The base plate of a radio-driven photo booth carries everything above it, and a person's 880 N while standing. 200 a year, used indoors.

Positions in mm from its middle, x across, y rearward:
- Beneath: two castor rails at x ±292, 84 wide, 436 long; ribs at y −205, −85, 72 and 188. Castors swivel from 20 below the top face.
- Cabinet, M6: (±140, −184), (±140, 48). Battery clamp, M6: (±123, −43). Earth, M6: (100, 48).
- Electronics, M5: (±100, −148). Guard beneath, M5: (±110, −184.3), (±110, 97).
- Column, M8 into pads beneath: (±66, 96), (±66, 164).
- Motor leads: 25 grommet at (0, −149).
- Hand levers at x ±170, 6 thick, 16 wide, pivoted at y 110, 22 below the top face. The deck stops them at 33° and 93° above rearward horizontal.
- Room: 750 x 500. Ankles pass close by.

The ribs and rails carry the load, so the deck only has to span between them and locate everything. I use 2 mm DC01, laser cut so that all the holes come from one program, then bent on four sides.

At 700 x 450 it covers the rails with 5 mm to spare at each end inside the edge. The edge is 20 deep, which hides the rails and stops where the castors begin to swivel.

Corners are R30 for the ankles. A press brake can't bend that, so each wall ends at its straight, with relief slots beside the bends, and rolled quarters are welded in later.

M6 and M5 nuts are clinched from below in 8.7 and 6.4 holes, because 2 mm holds too little thread. The guard gets 5 mm holes for clinched studs, and the column's M8 screws pass through 9 mm holes.

The lever slots are 7 wide and run from y 100.8 to 158.6. Their ends are the levers' stops, so no other stop is needed.

The model, in build123d:

```python
"""Deck, upside down: its top face lies on z = 0 and its edge rises to z = 20. It is turned over about y, so a place at x in the brief is at -x here."""

import math
from build123d import *

DECK_T = 2
CLEAR = {3: 3.4, 4: 4.5, 5: 5.5, 6: 6.6, 8: 9}
CLINCH = {3: (4.2, 6.3, 1.5), 4: (5.4, 7.9, 2), 5: (6.4, 8.7, 2), 6: (8.7, 11, 4)}  # hole, body, height
GROMMET_HOLE = 25
DECK_W, DECK_D, DECK_EDGE, DECK_R = 700, 450, 20, 30
DECK_TOP = 90
DECK_UNDER = DECK_TOP - DECK_T
RIB_YS = (-205, -85, 72, 188)
BAY_Y = (RIB_YS[2] + RIB_YS[3]) / 2
AXLE_Y = -20
ARM_L = 180
PIVOT_Y = AXLE_Y + ARM_L
STOP_PIN = (-50, 12)
DECK_GROMMET = (0, -149)
GUARD_Z = 22
GUARD_FRONT = -150
GUARD_REAR = 86
GUARD_SLOPE = 70
GUARD_BROW = round(GUARD_FRONT - (DECK_UNDER - DECK_T - GUARD_Z) / math.tan(math.radians(GUARD_SLOPE)), 1)
GUARD_FOOT_X = 110
GUARD_STUD_AT = 11
GUARD_STUDS = [(s * GUARD_FOOT_X, y) for s in (-1, 1) for y in (GUARD_BROW - GUARD_STUD_AT, GUARD_REAR + GUARD_STUD_AT)]
LEVER_X, LEVER_Y, LEVER_Z = 170, PIVOT_Y + STOP_PIN[0], 68
LEVER_T = 6
LEVER_W = 16
LEVER_PLAY = 1
LEVER_REST = 33
LEVER_SWING = 60
CAB_Y = -68
LOWER_W = 308
PANEL_INSET = 14
CAB_BOLT = 116
CAB_BOLTS = [(s * (LOWER_W / 2 - PANEL_INSET), CAB_Y + k * CAB_BOLT) for s in (-1, 1) for k in (-1, 1)]
BATTERY_Y = -43
BOND_AT = (100, 48)  # where battery minus meets the frame
CLAMP_BOLT_X = 123
CLAMP_BOLTS = [(s * CLAMP_BOLT_X, BATTERY_Y) for s in (-1, 1)]
DECK_NUTS = CAB_BOLTS + CLAMP_BOLTS + [BOND_AT]
PLATE_Y = -130
PLATE_BOLTS = [(s * 100, PLATE_Y - 18) for s in (-1, 1)]
FOOT_HOLES = (132, 68)
FOOT_Y = BAY_Y
FOOT_BOLTS = [(s * FOOT_HOLES[0] / 2, FOOT_Y + k * FOOT_HOLES[1] / 2) for s in (-1, 1) for k in (-1, 1)]
UP = (0, 0, 1)
ON = (Align.CENTER, Align.CENTER, Align.MIN)


def flange(reach, length, height, t, turn=0, lap=0, angle=90, r=None):
    """A wall bent up by angle, on an inside radius r, from a sheet that lies on z = 0. Bent square, its outside is at x = reach before the turn; above the bend it is lap longer at each end."""
    r = r or t
    outer = r + t
    with BuildPart() as wall:
        with BuildSketch(Plane.XZ):
            with Locations((reach - outer, outer)):
                Circle(outer)
                Circle(r, mode=Mode.SUBTRACT)
                Polygon((0, 0), *[Vector(0, -2 * outer).rotate(Axis.Z, k * angle / 2) for k in range(3)], align=None, mode=Mode.INTERSECT)
        extrude(amount=length / 2, both=True)
        if height > outer:
            with Locations(Location((reach - outer, 0, outer), (0, 90 - angle, 0)) * Location((r + t / 2, 0, 0))):
                Box(t, length + 2 * lap, height - outer, align=ON)
    return wall.part.rotate(Axis.Z, turn)


def round_tray(w, d, h, r, t):
    """A pan with round corners; its walls run along the straights."""
    with BuildPart() as tray:
        with BuildSketch():  # the relief slots beside the bends are filled when the corners are welded in
            RectangleRounded(w, d, r)
            with GridLocations(w, 0, 2, 1):
                Rectangle(4 * t, d - 2 * r, mode=Mode.SUBTRACT)
            with GridLocations(0, d, 1, 2):
                Rectangle(w - 2 * r, 4 * t, mode=Mode.SUBTRACT)
            with GridLocations(w, d - 2 * r + t, 2, 2):
                SlotOverall(6 * t, t, mode=Mode.SUBTRACT)
            with GridLocations(w - 2 * r + t, d, 2, 2):
                SlotOverall(6 * t, t, rotation=90, mode=Mode.SUBTRACT)
        extrude(amount=t)
        for turn, reach, length in ((0, w, d), (90, d, w), (180, w, d), (270, d, w)):
            add(flange(reach / 2, length - 2 * r, h, t, turn))
    return tray.part


def holes(d, points, way=UP, depth=12):
    """Cutters for round holes along way, each centred on its point."""
    return [Solid.make_cylinder(d / 2, depth, Plane(Vector(p) - Vector(way) * depth / 2, z_dir=way)) for p in points]


def lever_edge(slope, side):
    """Where an edge of the lever's handle passes the deck's top."""
    slope = math.radians(slope)
    return round(LEVER_Y + (DECK_TOP - LEVER_Z) / math.tan(slope) + side * LEVER_W / 2 / math.sin(slope), 1)


front, rear = lever_edge(LEVER_REST + LEVER_SWING, -1), lever_edge(LEVER_REST, 1)
with BuildPart() as deck:
    add(round_tray(DECK_W, DECK_D, DECK_EDGE, DECK_R, DECK_T))
    with BuildSketch():  # the ends of these slots stop the lift levers
        with Locations((-LEVER_X, front), (LEVER_X, front)):
            Rectangle(LEVER_T + LEVER_PLAY, rear - front, align=(Align.CENTER, Align.MIN))
    extrude(amount=DECK_T, mode=Mode.SUBTRACT)
    for d, points in ((CLINCH[6][0], DECK_NUTS), (CLINCH[5][0], PLATE_BOLTS), (5, GUARD_STUDS), (CLEAR[8], FOOT_BOLTS), (GROMMET_HOLE, [DECK_GROMMET])):
        add(holes(d, [(-x, y) for x, y in points]), mode=Mode.SUBTRACT)

result = deck.part
```
